The bypass valve of a pressure washer has a sliding rod whose 7.46 mm stem, carrying an O-ring, leaves the pressurised valve body; this part closes the body round the stem, guides it and seats the rod's return spring. Measured from the body's face, the port is tapped M14 x 1 to 11 mm deep and opened to 15.5 mm for the first 2.5 mm, where a 12.5 x 1.8 mm O-ring lies. The rod's 9 mm shoulder must come to rest 10 mm inside the face, its seal works between 0.3 mm outside and 4.7 mm inside, and the spring (19 mm outside, 12 mm inside, up to 600 N) starts 5 mm outside. Water reaches 265 bar, the rod moves 2 mm, and 20,000 are made a year.

Pressure tries to blow this part out: between the 15.5 mm port and the 7.5 mm stem bore, 145 mm² × 26.5 MPa gives 3.8 kN. I hold it with 7.5 mm of M14 x 1 thread.

It is turned from hexagon brass, a good partner for a sliding steel stem, with thread and reamed bore cut in one holding so that the rod runs true to the body. The bore is 7.5 mm over the full 20 mm length. A small lead-in to 8.3 mm at the inner end lets the stem's O-ring enter without being cut, and the remaining face stops the rod's shoulder.

Behind the thread, a 12.6 mm neck carries the port O-ring. The 19 mm hexagon is 5 mm thick. It seats on the body, takes the spanner, and gives the spring its seat at the required height. Beyond it an 11 mm nose centres the spring and lengthens the guide.

The model, in CadQuery:

```python
"""Unloader sleeve. z = 0 is its inner end, 10 mm inside the body's face; z runs outward, so the face is at z = 10."""

import math

import cadquery as cq

# the outside and the bore, both as (diameter, z) points
OUTSIDE = [(12.6, 0), (14, 0.7), (14, 7.5), (12.6, 7.5), (12.6, 10), (22, 10), (22, 15), (11, 15), (11, 20)]
BORE = [(8.3, 0), (7.5, 0.4), (7.5, 20)]
HEXAGON = 19  # across flats

piece = (
    cq.Workplane("XZ")
    .polyline([(d / 2, z) for d, z in [*OUTSIDE, *BORE[::-1]]])
    .close()
    .revolve(360, (0, 0), (0, 1))
)
prism = cq.Workplane("XY").polygon(6, HEXAGON / math.cos(math.pi / 6)).extrude(60)

result = piece.intersect(prism)
```
